Design the lifting point for one leg of a two-leg crane sling. It stands on top of a horizontal rail at the upper edge of a seabed lander's frame.

Datum: the rail's axis at mid-length. The rail is a grade 2 titanium tube, 32 mm outside, and is clear on top for 150 mm to either side of the datum.

The sling leans toward the middle of the lander, square to the rail. At its flattest, 45°, it pulls 13.8 kN: 9.8 kN up and 9.8 kN inward. That is twice the launch weight of 997 kg shared by two legs, and nothing may yield. The sling's shackle needs an opening at least 90 mm high in the middle and 140 mm wide halfway up, with no sharp edge.

It goes to 6000 m in seawater for a year at a time, for many dives. 12 a year.

Inward pull is the hard case, because it bends the lifting point over sideways.

I use a hoop of round bar with one bend and two legs. The crown's centre line lies 137 mm above the rail's axis, which leaves 105 mm of clear height. The pull acts through that centre line, 121 mm above the rail's top, so each leg's root takes 9.8 kN × 121/2 = 593 N m. In solid 32 mm bar that is 184 MPa from sideways bending alone, against a yield of 275 MPa. A tube of the same diameter with a 2.5 mm wall would see 374 MPa and fail.

Grade 2 titanium welds to the rail and lasts in seawater. The bend has a 95 mm centre-line radius, about three diameters, and leaves 145 mm of width inside where the legs begin. The legs splay by 23°, so the feet stand 228 mm apart at the rail's top. A 32.2 mm notch seats each foot on the rail for its weld.

The model, in CadQuery:

```python
"""Bail."""

import math
import cadquery as cq

TUBE_D = 32
TUBE_NOTCH = 32.2
EAR = 6
BAIL_R, BAIL_RISE, BAIL_SPLAY = 95, 137, 23


def polar(r, angle):
    return r * math.cos(math.radians(angle)), r * math.sin(math.radians(angle))


BAIL_KNEE = (polar(BAIL_R, BAIL_SPLAY)[0], BAIL_RISE - BAIL_R + polar(BAIL_R, BAIL_SPLAY)[1])
BAIL_LEG = round(BAIL_KNEE[1] / math.cos(math.radians(BAIL_SPLAY)) - EAR - 2)
BAIL_FOOT = (BAIL_KNEE[0] + polar(BAIL_LEG, BAIL_SPLAY - 90)[0], BAIL_KNEE[1] + polar(BAIL_LEG, BAIL_SPLAY - 90)[1])

path = (
    cq.Workplane("XZ")
    .moveTo(*BAIL_FOOT)
    .lineTo(*BAIL_KNEE)
    .threePointArc((0, BAIL_RISE), (-BAIL_KNEE[0], BAIL_KNEE[1]))
    .lineTo(-BAIL_FOOT[0], BAIL_FOOT[1])
)
foot_plane = cq.Plane(
    origin=(BAIL_FOOT[0], 0, BAIL_FOOT[1]),
    xDir=(0, 1, 0),
    normal=(BAIL_KNEE[0] - BAIL_FOOT[0], 0, BAIL_KNEE[1] - BAIL_FOOT[1]),
)
notches = cq.Workplane("YZ").circle(TUBE_NOTCH / 2).extrude(BAIL_FOOT[0] + 60, both=True)

result = cq.Workplane(foot_plane).circle(TUBE_D / 2).sweep(path).cut(notches)
```
